A connector box on a motor closes on a flat joint that slopes at 41.5 degrees, and its seal must stay put while the lid is fitted and then hold IP65 against oily spray. Taking the midpoint between the two M4 lid screws as datum, the joint runs from -56 to 37 mm along the slope and is 50 mm wide, round an opening from about -52 to 31 mm that tapers from 43.5 mm wide at the -52 end to 40.6 mm at the other, and narrows to 33.7 mm between the screw bosses. The screws stand 21 mm either side; there, metal lands 8 mm long, from 19.2 mm outward, hold the faces 0.8 mm apart. Two 2 mm pins stand at (7, ±22), and the need is 3,000 a year.

The lands fix the gap at 0.8 mm, so a 1 mm flat ring is squeezed by a fifth. NBR resists the oil, and a steel-rule die cuts outline and holes together.

The ring passes inboard of the screws, which keeps their holes outside the sealed space. A notch 8.6 mm long at each screw clears the land by 0.3 mm at either end. The inner edge steps in to 16.8 mm to follow the boss, so the strip there is just under 2 mm wide. That is the narrowest sealing width; along the sides the ring is 4.1 mm wide, but the opening widens toward its -52 end, where only 2.8 mm of the ring bears on the box.

On a slope a loose ring would slide before the lid lands. Two 2 mm holes fit the pins and hold it. Corners are rounded at 1 or 2 mm, apart from the notch's outer ones.

The part in build123d (millimetres):

```python
"""Lid gasket."""

from build123d import *

CLEARANCE = {2.5: 2.9, 3: 3.4, 4: 4.5, 6: 6.6}
BOX_W = 50.4
JOINT_FRONT, JOINT_REAR = -56, 37  # along the slope, from the lid screws
LID_SCREW_Y = 21
BOX_BOSS_Y = 16.8
HOOD_ROOM_FOOT = (-51, 31.5, 29.5)
GASKET_T = 1
GASKET_PLAY = 0.3
LAND_L = 8
GASKET_PIN_XY = (7, 22)
GASKET_PIN_D = 2
GASKET_PINS = [(GASKET_PIN_XY[0], side * GASKET_PIN_XY[1]) for side in (-1, 1)]
BELOW = (Align.CENTER, Align.CENTER, Align.MAX)


def outline(points, plane=Plane.XY):
    """A sketch through corners (x, y), or (x, y, radius) where they are rounded."""
    with BuildSketch(plane) as sketch:
        with BuildLine():
            Polyline(*[p[:2] for p in points], close=True)
        make_face()
        for radius in sorted({p[2] for p in points if len(p) > 2}):
            corners = [Vector(p[:2]) for p in points if p[2:] == (radius,)]
            fillet([v for v in sketch.vertices() if any((Vector(v) - c).length < 1e-6 for c in corners)], radius)
    return sketch.sketch


def holes(plane, spots, diameter, depth):
    """Plain holes in the face whose outward normal is the plane's z."""
    with Locations(plane), Locations(*spots):
        Cylinder(diameter / 2, depth, align=BELOW, mode=Mode.SUBTRACT)


def both_sides(side):
    return [(x, -y, *rest) for x, y, *rest in side] + side[::-1]


def lid_gasket_outlines():
    """Outside and inside of the lid's gasket, which passes inboard of the two screws."""
    edge, inner, notch, floor = BOX_W / 2 - 0.6, BOX_W / 2 - 4.7, LAND_L / 2 + GASKET_PLAY, LID_SCREW_Y - CLEARANCE[4] / 2
    outside = [(JOINT_FRONT + 0.7, edge, 1), (-notch, edge), (-notch, floor, 1), (notch, floor, 1), (notch, edge), (JOINT_REAR - 0.5, edge, 1)]
    inside = [(HOOD_ROOM_FOOT[0], inner, 2), (-10, inner, 2), (-6.5, BOX_BOSS_Y, 2), (6.5, BOX_BOSS_Y, 2), (10, inner, 2),
              (HOOD_ROOM_FOOT[1], inner, 2)]
    return both_sides(outside), both_sides(inside)


outside, inside = lid_gasket_outlines()
with BuildPart() as gasket:
    extrude(outline(outside), GASKET_T, dir=(0, 0, 1))
    extrude(outline(inside), GASKET_T, dir=(0, 0, 1), mode=Mode.SUBTRACT)
    holes(Plane.XY.offset(GASKET_T), GASKET_PINS, GASKET_PIN_D, GASKET_T)

result = gasket.part
```
